A robot's wrist body swings ±120° about y between fork faces at y = -29 and 33, with 55 mm of room behind the axis, holds the tool's motor along x, and takes 37 N m at its peak; it is sealed to IP67, and 800 are made a year. From the point where the axes cross, the left side takes a 50 x 62 x 6 mm bearing at y = 22 to 28 under a 71 x 4 mm seal, a gear cup's boss, 27.2 mm across, at y = 25 with eight M4 screws on 19.5 mm, and an 11 mm pilot bearing from y = 22; the right side takes a 35 x 44 x 5 mm bearing at y = -24 to -19 under a 47 x 4 mm seal, with the motor's plug reached through it. In front, at x = 45, the tool gear's adapter needs a 47 mm bore and six M3 threads on 56 mm, and the 34 mm motor reaches back to x = -34. On top, at x = -12 and y = -21, a dimple lines up with one on the fork when the joint stands at zero.

A hollow body with bores on three sides suits a sand casting on one core, in A356-T6, milled from left, right and front, marked from above and then painted. The core makes the motor's room, 37 mm round, and leaves a 5 mm wall at the back, which ends at x = -50.

The sides are faced at y = -28 and 32, 1 mm from each fork face. Each side steps inward from seal to bearing, so both enter from outside. The seats of the two large bearings are drawn 0.02 mm under size, as their outer rings turn with the body. That alone doesn't hold them: H7 lets the 62 mm seat grow to 62.01 mm, and a ring at its lower limit, 61.987 mm, is then 0.023 mm loose. Both outer rings must be set in bearing retaining compound.

On the left, gear and bearing share one place. A 28 mm island is left standing inside the 62 mm bearing seat and carries the gear cup at y = 25, with the pilot bearing's 11 mm seat in its middle. At 37 N m each of its eight screws must hold 37 / (8 × 0.00975) = 474 N by friction.

The round nose, 69 mm high and cut to 60 mm wide by the side faces, gives the M3 threads on 56 mm their metal outside the 47 mm bore.

The model, in CadQuery:

```python
"""Wrist body."""

import math
import cadquery as cq

STOCK = 2
DRAFT = 1
WALL = 5
LEAD = 0.5
TIGHT = 0.02
MARK = 2, 1  # the dimples on both sides of each joint, which line up at its zero: diameter and depth
PITCH = {3: 0.5, 4: 0.7}
J5_MAIN_BEARING = 50, 62, 6
J5_PILOT_BEARING = (5, 11, 5)
J5_TRUNNION_BEARING = (35, 44, 5)
J5_LEFT_SEAL, J5_RIGHT_SEAL = (63, 71, 4), (40, 47, 4)
J5_MARK = 12  # the joint's zero marks, here and on the fork, lie so far behind the axis
WRIST, WRIST_SIDES, NOSE_R, NOSE_FACE = ((0, 0, 39), (-21, 0, 29)), (-28, 32), 34.5, 45
J5_OUTPUT = 25
J5_BOSS = 28
NOSE_BORE = 47
J6_ROOM = 37
WRIST_ROOM = 28

WRIST_RIGHT, WRIST_LEFT = WRIST_SIDES
J5_BEARING_FACE, J5_MAIN_FACE = -24, WRIST_LEFT - J5_LEFT_SEAL[2]
J5_MAIN_FLOOR, J5_PILOT_FLOOR = J5_MAIN_FACE - J5_MAIN_BEARING[2], 22
J6_PILOT_FLOOR = 35.5


def lozenge(inset=0):
    """The outline of a band round two circles."""
    (px, _, r), (qx, _, s) = WRIST
    lean = (r - s) / (px - qx)
    rise = math.sqrt(1 - lean**2)
    r, s = r - inset, s - inset
    return (
        cq.Workplane("XZ")
        .moveTo(px - r * lean, -r * rise)
        .threePointArc((px + r, 0), (px - r * lean, r * rise))
        .lineTo(qx - s * lean, s * rise)
        .threePointArc((qx - s, 0), (qx - s * lean, -s * rise))
        .close()
    )


def rod(plane, origin, r, length):
    return cq.Workplane(plane, origin=origin).circle(r).extrude(length)


def tapped(m, depth):
    """The room that a tapped hole takes, hanging below z = 0."""
    core = m - PITCH[m]
    floor = -depth - 3 * PITCH[m]
    corners = [(0, 1), (m / 2, 1), (m / 2, -depth), (core / 2, -depth), (core / 2, floor), (0, floor - 0.3 * core)]
    return cq.Workplane("XZ").polyline(corners).close().revolve(360, (0, 0, 0), (0, 1, 0)).val()


# the drafted skin, with its sides and its nose faced
right = lozenge().extrude(STOCK - WRIST_RIGHT, taper=DRAFT)
left = lozenge().extrude(STOCK + WRIST_LEFT, taper=DRAFT).mirror("XZ")
faced = cq.Workplane("XY").box(52 + NOSE_FACE, WRIST_LEFT - WRIST_RIGHT, 82, centered=(False, False, True)).translate((-52, WRIST_RIGHT, 0))
skin = right.union(left).union(rod("YZ", (3, 0, 0), NOSE_R, NOSE_FACE + 3)).intersect(faced)

# the cored inside
room = (
    lozenge(WALL)
    .extrude(WRIST_ROOM / 2, both=True)
    .union(rod("YZ", (-38, 0, 0), J6_ROOM / 2, 64))
    .union(
        cq.Workplane("YZ", origin=(26, 0, 0))
        .rect(J6_ROOM + 1, J6_ROOM + 1)
        .extrude(NOSE_FACE - 7 - 26)
        .edges("|X")
        .fillet(8)
    )
    .union(rod("YZ", (NOSE_FACE - 7, 0, 0), NOSE_BORE / 2 - STOCK, 11))
    .union(rod("XZ", (0, 0, 0), J5_TRUNNION_BEARING[1] / 2 - STOCK, 6 - WRIST_RIGHT))
)

# right seal seat and bearing seat
seal_r, bearing_r = J5_RIGHT_SEAL[1] / 2, (J5_TRUNNION_BEARING[1] - TIGHT) / 2
right_seats = (
    cq.Workplane("XY")
    .polyline([
        (0, WRIST_RIGHT - 1),
        (seal_r + LEAD, WRIST_RIGHT - 1),
        (seal_r + LEAD, WRIST_RIGHT),
        (seal_r, WRIST_RIGHT + LEAD),
        (seal_r, J5_BEARING_FACE),
        (bearing_r + LEAD, J5_BEARING_FACE),
        (bearing_r, J5_BEARING_FACE + LEAD),
        (bearing_r, J5_BEARING_FACE + J5_TRUNNION_BEARING[2]),
        (0, J5_BEARING_FACE + J5_TRUNNION_BEARING[2]),
    ])
    .close()
    .revolve(360, (0, 0, 0), (0, 1, 0))
)

# left seal seat and bearing seat, round the flexspline's boss with its pilot bearing seat
seal_r, bearing_r = J5_LEFT_SEAL[1] / 2, (J5_MAIN_BEARING[1] - TIGHT) / 2
pilot_r = (J5_PILOT_BEARING[1] - TIGHT / 2) / 2
left_seats = (
    cq.Workplane("XY")
    .polyline([
        (0, WRIST_LEFT + 1),
        (seal_r + LEAD, WRIST_LEFT + 1),
        (seal_r + LEAD, WRIST_LEFT),
        (seal_r, WRIST_LEFT - LEAD),
        (seal_r, J5_MAIN_FACE),
        (bearing_r + LEAD, J5_MAIN_FACE),
        (bearing_r, J5_MAIN_FACE - LEAD),
        (bearing_r, J5_MAIN_FLOOR),
        # relief for the inner ring
        (J5_MAIN_BEARING[1] / 2 - 2, J5_MAIN_FLOOR),
        (J5_MAIN_BEARING[1] / 2 - 2, J5_MAIN_FLOOR - 0.5),
        (J5_BOSS / 2, J5_MAIN_FLOOR - 0.5),
        (J5_BOSS / 2, J5_OUTPUT),
        (pilot_r + LEAD, J5_OUTPUT),
        (pilot_r, J5_OUTPUT - LEAD),
        (pilot_r, J5_PILOT_FLOOR),
        # relief for the shaft
        (J5_PILOT_BEARING[1] / 2 - 1, J5_PILOT_FLOOR),
        (J5_PILOT_BEARING[1] / 2 - 1, J5_PILOT_FLOOR - 1),
        (0, J5_PILOT_FLOOR - 1),
    ])
    .close()
    .revolve(360, (0, 0, 0), (0, 1, 0))
)

# J6 adapter pilot
adapter_pilot = (
    cq.Workplane("XY")
    .polyline([
        (NOSE_FACE + 1, 0),
        (NOSE_FACE + 1, NOSE_BORE / 2 + LEAD),
        (NOSE_FACE, NOSE_BORE / 2 + LEAD),
        (NOSE_FACE - LEAD, NOSE_BORE / 2),
        (J6_PILOT_FLOOR, NOSE_BORE / 2),
        (J6_PILOT_FLOOR, 0),
    ])
    .close()
    .revolve(360, (0, 0, 0), (1, 0, 0))
)

# flexspline screws and J6 reducer screws
m4, m3 = tapped(4, 9), tapped(3, 8.5)
flexspline_screws = (
    cq.Workplane("ZX", origin=(0, J5_OUTPUT, 0))
    .polarArray(19.5 / 2, 22.5, 360, 8)
    .eachpoint(lambda loc: m4.moved(loc), True)
)
reducer_screws = (
    cq.Workplane("YZ", origin=(NOSE_FACE, 0, 0))
    .polarArray(56 / 2, 30, 360, 6)
    .eachpoint(lambda loc: m3.moved(loc), True)
)

# J5 zero mark
mark_top = math.sqrt(WRIST[0][2] ** 2 - J5_MARK**2) - 0.4
zero_mark = (
    cq.Workplane("XZ", origin=(-J5_MARK, WRIST_RIGHT + 7, mark_top))
    .polyline([(0, 1), (MARK[0] / 2, 1), (MARK[0] / 2, -MARK[1]), (0, -MARK[1] - 0.3 * MARK[0])])
    .close()
    .revolve(360, (0, 0, 0), (0, 1, 0))
)

wrist = (
    skin.cut(room)
    .cut(right_seats)
    .cut(left_seats)
    .cut(adapter_pilot)
    .cut(flexspline_screws)
    .cut(reducer_screws)
    .cut(zero_mark)
)

result = wrist
```
